- Needed: 400 covers a year for the open side of a small servo housing. The cover is also the face that the user sees and pushes on.
- Datum: the housing's rim, 41 x 17.5 mm with 1 mm corners, and its middle.
- The servo's back, 22.8 x 12.2, is centred there and stands 1.2 proud of the rim.
- Beyond each end of the servo the housing has an open channel, 12.6 wide and 4.9 long.
- Pilot holes for 2 mm screws: 18.2 either side of the middle, 7.4 deep.
- The servo's flat lead comes up through one channel. Its plug, 8.0 x 2.65, must pass the cover, centred 12.9 from the middle.
- A palm pushes with 100 N; a knock brings 30 N sideways.
- The cover may rise 4 mm above the rim. Indoors, to 50 °C.

The outer face is on show, so this PETG print lies on it, and a textured plate gives it an even grain.

The plate is 3 mm thick. A recess 1.6 mm deep takes the servo's proud back with 0.4 mm to spare. The 1.4 mm left there can bend under a palm only until it rests on the servo.

Lugs 1.4 mm high drop into the channels with 0.15 mm play to the walls, so a sideways knock does not rest on the screws alone. At one end the lug fills the channel's width. At the other it is split into two narrow ones, and the lead passes between them.

The slot is 8.4 x 3 mm, just enough for the plug, so the servo can be changed without cutting its lead. Its outer edge is broken to spare the insulation. Two 2 x 8 mm countersunk screws sit 1 mm below the face in wells, and reach 6 mm into the 7.4 mm pilots.

The model, in CadQuery:

```python
"""Lid, drawn as it prints: its outer face lies at Z = 0, and it meets the housing's rim at Z = 3, with the housing toward +Z.

The rim's middle is at X = 0, Y = 5.5 (BOX_MIDDLE), not at the origin.
"""

import cadquery as cq

THICK = 17.5
BOX_LENGTH = 41
FRAME_WIDTH = 30
AXIS_HEIGHT = FRAME_WIDTH / 2
BOX_MIDDLE = BOX_LENGTH / 2 - AXIS_HEIGHT
EDGE_R = 1
EDGE_BREAK = 0.2
LEAD_IN = 0.4
PUSH_PLAY = 0.15  # on each side of a printed push fit
LID_THICK = 3
SLOT_WIDTH, SLOT_HEIGHT, SLOT_AT = 8.4, 3, -7.4
LID_SCREW_PITCH = 36.4
SINK_D, WELL_D = 3.9, 3.2
LUG_HEIGHT, LUG_WIDTH, RECESS_DEPTH = 1.4, 1.4, 1.6
SERVO_PLAY = 0.2
SERVO_LENGTH = 22.8
SERVO_WIDTH = 12.2
SERVO_R = 0.6
TAB_SPAN = 32.2
SCREW_HOLE_D = 2.2
LID_SCREW_HEAD_D, LID_SCREW_SUNK = 3, 1
LID_SCREWS = [(0, BOX_MIDDLE + side * LID_SCREW_PITCH / 2) for side in (-1, 1)]

lid = (
    cq.Workplane("XY")
    .moveTo(0, BOX_MIDDLE)
    .rect(THICK, BOX_LENGTH)
    .extrude(LID_THICK)
    .edges("|Z")
    .fillet(EDGE_R)
    .faces("|Z")
    .edges()
    .chamfer(EDGE_BREAK)
)

# Lugs locate the lid in the two tab channels
span = SERVO_WIDTH + 2 * (SERVO_PLAY - PUSH_PLAY)
length = (TAB_SPAN - SERVO_LENGTH) / 2 - 2 * PUSH_PLAY
reach = (TAB_SPAN + SERVO_LENGTH) / 4 + SERVO_PLAY
lugs = (
    cq.Workplane("XY", origin=(0, 0, LID_THICK))
    .moveTo(0, BOX_MIDDLE + reach)
    .rect(span, length)
    .pushPoints([(side * (span - LUG_WIDTH) / 2, BOX_MIDDLE - reach) for side in (-1, 1)])
    .rect(LUG_WIDTH, length)
    .extrude(LUG_HEIGHT)
    .edges("|Z")
    .fillet(LEAD_IN + EDGE_BREAK)
    .faces(">Z")
    .edges()
    .chamfer(LEAD_IN)
)
lid = lid.union(lugs)

# A recess takes the servo's bottom case
recess = (
    cq.Workplane("XY", origin=(0, BOX_MIDDLE, LID_THICK))
    .rect(SERVO_WIDTH + 2 * SERVO_PLAY, SERVO_LENGTH + 2 * SERVO_PLAY)
    .extrude(-RECESS_DEPTH)
    .edges("|Z")
    .fillet(SERVO_R)
)
lid = lid.cut(recess)

# The slot passes the plug, and its outer edge is broken for the lead
slot = (
    cq.Workplane("XY", origin=(0, SLOT_AT, 0))
    .rect(SLOT_WIDTH, SLOT_HEIGHT)
    .extrude(LID_THICK)
    .edges("|Z")
    .fillet(EDGE_BREAK)
)
lid = (
    lid.cut(slot)
    .faces("<Z")
    .edges(
        cq.selectors.BoxSelector(
            (-SLOT_WIDTH / 2 - 0.1, SLOT_AT - SLOT_HEIGHT / 2 - 0.1, -0.1),
            (SLOT_WIDTH / 2 + 0.1, SLOT_AT + SLOT_HEIGHT / 2 + 0.1, 0.1),
        )
    )
    .chamfer(EDGE_BREAK)
)

# The screws' heads lie in wells with bevelled mouths
well = LID_SCREW_SUNK - (WELL_D - LID_SCREW_HEAD_D) / 2
screw = (
    cq.Workplane("XZ")
    .polyline(
        [
            (0, 0),
            (SINK_D / 2, 0),
            (WELL_D / 2, (SINK_D - WELL_D) / 2),
            (WELL_D / 2, well),
            (SCREW_HOLE_D / 2, well + (WELL_D - SCREW_HOLE_D) / 2),
            (SCREW_HOLE_D / 2, LID_THICK),
            (0, LID_THICK),
        ]
    )
    .close()
    .revolve(360, (0, 0), (0, 1))
)
for x, y in LID_SCREWS:
    lid = lid.cut(screw.translate((x, y, 0)))

result = lid
```
